When a wheelchair's armrest swings down, its front end lands on a fixed point on the top rail that must take 400 N downward, stop the armrest from spreading outward, and receive the 7 mm pin of a spring catch. Distances run outboard from the rail's centre plane: the rail (22 mm wide, top corners R9) ends at 11 mm; the armrest has a half-round hood with a lip from 15.5 to 19.5 mm, 16.1 mm across inside, and behind it a pocket 25.2 mm across; the armrest's face is at 26 mm, and the pin reaches in to 18 mm. All are centred 5 mm above the rail's top. The part is welded to the rail, a 6061-T6 aluminium tube with a 2 mm wall; 600 a year.

The hood asks for a headed stud. Its lip rests on a 16 mm neck, which takes the weight, and hooks behind a 24 mm head, which stops the armrest from spreading. The pin then only has to prevent lifting.

All of that is round, so I turn it from 6061-T6 bar, which welds to the rail. The head is 5 mm thick and ends 25 mm out, 1 mm short of the armrest. The pin enters it by 7 mm. Its hole is 7.6 mm wide and 9 mm deep, with a countersunk mouth to lead it in, and also holds the stud in the welding jig.

The stud is 34 mm long, so that it lies almost right across the rail. A 24 mm cope beds it about 3 mm below the rail's crown and gives a weld along both sides. With 400 N about 10 mm out from that weld, the 16 mm neck sees 4 N m, or 10 MPa.

The model, in build123d:

```python
"""Catch bush."""

import math
from collections import namedtuple
from functools import cache
from build123d import *

FRAME_Y = 212
ARM_Y = 254
RAIL_W, RAIL_R, RAIL_COPE_D = 22, 9, 24
TOP_H = 34
TOP_Z = 152
EYE_W = 32
CATCH_Z, CATCH_D, CATCH_L = 174, 16, 34
CATCH_HEAD_D = 24
CATCH_HEAD_T = 5
PLUNGER_HOLE = 7.6
PLUNGER_OUT = 8
Hole = namedtuple("Hole", "at along d depth tap ream sink pointed", defaults=(0, False, 0, False))  # tap: depth of thread; sink: countersink across; pointed: ends in the drill's cone
Y = Vector(0, 1, 0)
Z = Vector(0, 0, 1)


def tan(degrees):
    return math.tan(math.radians(degrees))


def outline(*corners):
    """A polygon; a third number rounds that corner."""
    area = sum(a[0] * b[1] - b[0] * a[1] for a, b in zip(corners, corners[1:] + corners[:1]))
    with BuildSketch() as shape:
        Polygon(*[c[:2] for c in corners[:: 1 if area > 0 else -1]], align=None)
        for x, y, r in (c for c in corners if len(c) > 2):
            fillet(shape.vertices().sort_by_distance((x, y, 0))[0], r)
    return shape.sketch


def turn(*profile, at=Location(), mode=Mode.ADD):
    """Revolves (radius, z) corners about Z."""
    revolve(at * (Plane.XZ * outline(*profile)), Axis.Z.located(at), mode=mode)


def drill(*holes):
    sinks = [Solid.make_cone(h.sink / 2 + 1, h.d / 2, (h.sink - h.d) / 2 + 1, Plane(h.at - h.along, z_dir=h.along)) for h in holes if h.sink]
    points = [Solid.make_cone(h.d / 2, 0, h.d / 2 / tan(59), Plane(h.at + h.along * h.depth, z_dir=h.along)) for h in holes if h.pointed]
    for cutters in filter(None, (sinks, points, [Solid.make_cylinder(h.d / 2, h.depth, Plane(h.at, z_dir=h.along)) for h in holes])):
        add(cutters, mode=Mode.SUBTRACT)


def across(at, along, d, width, **more):
    """A hole through a width whose middle is at."""
    return Hole(Vector(at) - Vector(along) * (width / 2), Vector(along), d, width, **more)


def sleeve_profile(d, bore, length, edge=0.3):
    return (bore / 2, 0), (d / 2 - edge, 0), (d / 2, edge), (d / 2, length - edge), (d / 2 - edge, length), (bore / 2, length)


RAIL_TOP = TOP_Z + TOP_H / 2
RAIL_SEAT = RAIL_R + math.sqrt((RAIL_COPE_D / 2 - RAIL_R) ** 2 - (RAIL_W / 2 - RAIL_R) ** 2)  # a cope's axis lies this deep in the rail
CATCH_FACE = ARM_Y - FRAME_Y - EYE_W / 2 - 1
CATCH_NECK = CATCH_L - CATCH_HEAD_T
CATCH_PROFILE = (0, 0), (CATCH_D / 2 - 0.8, 0), (CATCH_D / 2, 0.8), (CATCH_D / 2, CATCH_NECK), *((r, z + CATCH_NECK) for r, z in sleeve_profile(CATCH_HEAD_D, 0, CATCH_HEAD_T, 1.2)[1:])
CATCH_HOLE = Hole(Z * CATCH_L, -Z, PLUNGER_HOLE, PLUNGER_OUT + 1, sink=9)
CATCH_COPE = across((RAIL_TOP - RAIL_SEAT - CATCH_Z, 0, CATCH_L - CATCH_FACE), Y, RAIL_COPE_D, 2 * CATCH_D)


@cache
def make_catch_bush():
    """A headed stud: the armrest's hood rests on its neck, and the catch's pin enters its head.

    z runs outboard along the stud's axis from its inner end, which lies 9 mm inboard of the rail's centre plane; x points up.
    """
    with BuildPart() as bush:
        turn(*CATCH_PROFILE)
        drill(CATCH_HOLE, CATCH_COPE)
    return bush.part


result = make_catch_bush()
```
